- An extraction hose of 50 mm bore is pushed onto this end piece, which draws room air out of a pump's cabinet.
- Datum: the outer face of the cabinet's end wall, on the duct's axis.
- A steel neck tube, 32 outside and 29 inside, comes out of the wall and ends 46.5 from it. It alone carries this part, and the joint must be airtight.
- The hose needs a straight seat 50 across, and may reach in to 44 from the wall. The duct ends at 94.
- The hose is pushed on and pulled off by hand, and its weight hangs here.
- Indoor air, at slight suction. 1,000 are needed a year.

The part joins a 32 tube to a 50 hose on one axis, so it is turned from hollow bar in S235, which welds to the steel neck. At 1,000 a year this needs no forming tool.

It is a cup 50 across and 50 long, the full length that the hose may cover. The wall is 1.5 thick, which leaves a bore of 47. The floor is 5 thick because it does two jobs: a socket 2.5 deep and 32.2 across centres the neck for welding, and the 2.5 left behind it is a shoulder that sets the length. The hole through that shoulder is 29, like the neck's bore, so no edge stands in the air.

The outer end has a 0.5 chamfer to start the hose. The edge at the floor is rounded to 1.5, and the inner edges are broken by 0.3.

CAD program (build123d, mm):

```python
"""Duct spigot. z = 0 is the floor's face toward the cabinet, 44 from the end wall's outer face; z points away from the wall."""

from build123d import *

DUCT_D = 50
DUCT_L = 50
NECK_D = 32
DUCT_WALL = 1.5
DUCT_FLOOR = 5
EDGE = 0.3


def outline(points, plane=Plane.XY):
    """A polygon; a third number rounds that corner."""
    with BuildSketch(plane) as sketch:
        with BuildLine():
            Polyline([p[:2] for p in points], close=True)
        make_face()
        for p in points:
            if len(p) == 3:
                fillet(sketch.vertices().sort_by_distance((p[0], p[1], 0))[0], p[2])
    return sketch.sketch


def turned(points, mode=Mode.ADD):
    """Revolves (diameter, z) corners about z."""
    revolve(outline([(p[0] / 2, *p[1:]) for p in points], Plane.XZ), Axis.Z, mode=mode)


bore, socket, throat = DUCT_D - 2 * DUCT_WALL, NECK_D + 0.2, NECK_D - 2 * DUCT_WALL
with BuildPart() as part:
    turned([(socket, EDGE), (socket + 2 * EDGE, 0), (DUCT_D, 0, 1.5), (DUCT_D, DUCT_L - 0.5), (DUCT_D - 1, DUCT_L), (bore + 2 * EDGE, DUCT_L),
            (bore, DUCT_L - EDGE), (bore, DUCT_FLOOR, 1), (throat + 2 * EDGE, DUCT_FLOOR), (throat, DUCT_FLOOR - EDGE), (throat, DUCT_FLOOR / 2),
            (socket, DUCT_FLOOR / 2)])

result = part.part
```
